To zero the slewing axis of a robot, a ball-ended pin, 4 mm thick, is carried round by the turntable at 456 mm radius and must find one exact angle on a fixed part that stands on the cast base. The base offers a machined seat, 36 mm across, with a reamed 12 mm hole 27 mm deep; measured up from that seat, the pin's tip rests at 182 mm, a hand gauge pushes it down by up to 8 mm with no more than 10 N, and the turntable's underside sweeps past at 184 mm. The part stays in place for the robot's life, indoors in foam dust, and 300 are needed a year.

The pin needs a lowest point that it finds from either side, so the top carries a 90° V-groove, 3 mm deep, which is set to point at the slewing axis. A 4 mm ball rests on both flanks 2.2 mm below the top and rides out either way.

The top stands 178 mm above the seat: 4 mm under the resting pin and 6 mm under the turntable. The body is 16 mm thick. A side push of 10 N at the top bends it by 10 × 178³ / (3 × 210,000 × 3,217) = 0.03 mm, which is negligible at 456 mm radius.

A shank of 12.04 mm, 25 mm long, is pressed into the reamed hole until the shoulder seats. The end of the shank is chamfered to start it.

It is turned from bright C45 bar, the groove is milled across the end, and the post is blackened against rust.

The part in CadQuery (millimetres):

```python
"""Gauge post. Pressed into the base with its notch pointing at the slewing axis."""

import cadquery as cq

LEAD_IN = 0.5
PLAY = 0.04  # added to the shank's diameter, so that it presses into the reamed hole
NOTCH = dict(deep=3)  # a V of 90 degrees across the pin's track; the ball end rests on both flanks and rides out on either
GAUGE_POST = dict(d=16, foot_z=120, top=298, shank=(12, 25))

shank_d, shank_long = GAUGE_POST["shank"]
shank_r = (shank_d + PLAY) / 2
post_r = GAUGE_POST["d"] / 2
height = GAUGE_POST["top"] - GAUGE_POST["foot_z"]

POST_PROFILE = [
    (0, -shank_long),
    (shank_r - LEAD_IN, -shank_long),
    (shank_r, -shank_long + LEAD_IN),
    (shank_r, 0),
    (post_r - LEAD_IN, 0),
    (post_r, LEAD_IN),
    (post_r, height - LEAD_IN),
    (post_r - LEAD_IN, height),
    (0, height),
]

piece = cq.Workplane("XZ").polyline(POST_PROFILE).close().revolve(360, (0, 0), (0, 1))

# V-groove along x, across the top
mouth = NOTCH["deep"] + 1
notch = (
    cq.Workplane("YZ", origin=(0, 0, height))
    .polyline([(0, -NOTCH["deep"]), (mouth, 1), (-mouth, 1)])
    .close()
    .extrude(GAUGE_POST["d"], both=True)
)

result = piece.cut(notch)
```
